Two free-running wheels carry the tail of a 3 kg pool robot over tiles, concrete or liner, at about 140 rpm under chlorinated water with sand in it. Each turns on a fixed stainless pin of 4 mm whose axis lies 18.5 mm above the floor, in a well that is 41 mm long, has its roof 21 mm above the axis, and leaves about 15 mm between its side faces at the pin. A careless owner can put 100 N on one wheel when setting the robot down, nobody will ever grease it, and 100,000 are needed a year.

The axis height fixes the diameter at 37 mm. I mould the wheel in acetal, which runs on a stainless pin without grease.

Sand decides the bore. It is 4.3 mm in the middle and opens to 4.6 mm at both faces, so grains can work their way out, and the two core pins that form it get their draft. Even if only a third of the hub bears, 100 N gives about 5 MPa.

The hub is 14 mm long and the tread 12 mm wide. So the hub alone touches the side faces, and the tread stays clear of them.

A solid disc would cool slowly and show sink marks. Instead a 2.4 mm web joins the hub to a rim of much the same thickness, with six thin spokes on each side to stiffen it. Both sides are alike, so the mould parts in the middle and the wheel fits either way round. The tread falls off by 0.1 mm toward its edges.

The part in build123d (millimetres):

```python
"""Rear wheel."""

import math
from functools import cache
from build123d import *

SIDES = (1, -1)
DRAFT = 0.7
INSIDE_R = 0.5
WHEEL_R = 18.5
HUB_D = 8.6
AXLE_D = 4
WHEEL_PLAY = 0.3
WEB_T = 2.4
REAR_W = 12
REAR_HUB_W = 14


def tan(degrees):
    return math.tan(math.radians(degrees))


def turned(x, y, degrees):
    c, s = math.cos(math.radians(degrees)), math.sin(math.radians(degrees))
    return x * c - y * s, x * s + y * c


def rounded(plan, z, inset=0):
    """A level rectangle from its half sizes and corner radius."""
    half_x, half_y, radius = (size - inset for size in plan)
    face = Face.make_rect(2 * half_x, 2 * half_y, Plane.XY.offset(z))
    return face.fillet_2d(radius, face.vertices()) if plan[2] else face


def skin(*faces, smooth=False):
    return Solid.make_loft([face.outer_wire() for face in faces], ruled=not smooth)


def block(x, y, wide, long, root, tip, radius=0, draft=DRAFT, turn=0):
    """A rib, pad or pocket that has its size at the height root and narrows toward tip."""
    plan = (wide / 2, long / 2, radius)
    return Pos(x, y) * Rot(0, 0, turn) * skin(rounded(plan, root), rounded(plan, tip, abs(tip - root) * tan(draft)))


def rib(a, b, thick, root, tip):
    run = Vector(*b) - Vector(*a)
    return block((a[0] + b[0]) / 2, (a[1] + b[1]) / 2, run.length, thick, root, tip, turn=math.degrees(math.atan2(run.Y, run.X)))


def wheel_half(axle_d, tread_r, tread_w, hub_w, rib_w):
    """Half the section of a wheel about z: hub, web and tread."""
    bore, hub, tread, web = (axle_d + WHEEL_PLAY) / 2, HUB_D / 2, tread_w / 2, WEB_T / 2
    crown = [(tread_r + 0.1, rib_w / 2 + 0.1), (WHEEL_R - 0.4, rib_w / 2), (WHEEL_R, rib_w / 2 - 0.4)] if rib_w else [(WHEEL_R - 0.05, tread - 4)]
    return [(bore, 0), (bore + 0.15, hub_w / 2), (hub - 0.15, hub_w / 2), (hub, web), (tread_r - 2.4, web), (tread_r - 2.2, tread), (tread_r - 0.6, tread), (tread_r - 0.1, tread - 0.5), *crown, (WHEEL_R + 0.02 * bool(rib_w), 0)]


def wheel(axle_d, tread_r, tread_w, hub_w, rib_w):
    half = wheel_half(axle_d, tread_r, tread_w, hub_w, rib_w)
    with BuildPart() as part:
        with BuildSketch(Plane.XZ) as section:
            Polygon(*half[:-1], (WHEEL_R, 0), *((r, -z) for r, z in half[-2:0:-1]), align=None)
            fillet(section.vertices().filter_by(lambda v: math.isclose(abs(v.Y), WEB_T / 2)), INSIDE_R * WEB_T)
        revolve(axis=Axis.Z)
        inner, outer = HUB_D / 2 - 1, tread_r - 1
        add([rib(turned(inner, 0, a), turned(outer, 0, a), 1.4, 0, s * (tread_w / 2 - 1.5)) for a in range(0, 360, 60) for s in SIDES])
    return part.part


@cache
def make_rear_wheel():
    return wheel(AXLE_D, WHEEL_R, REAR_W, REAR_HUB_W, 0)


result = make_rear_wheel()
```
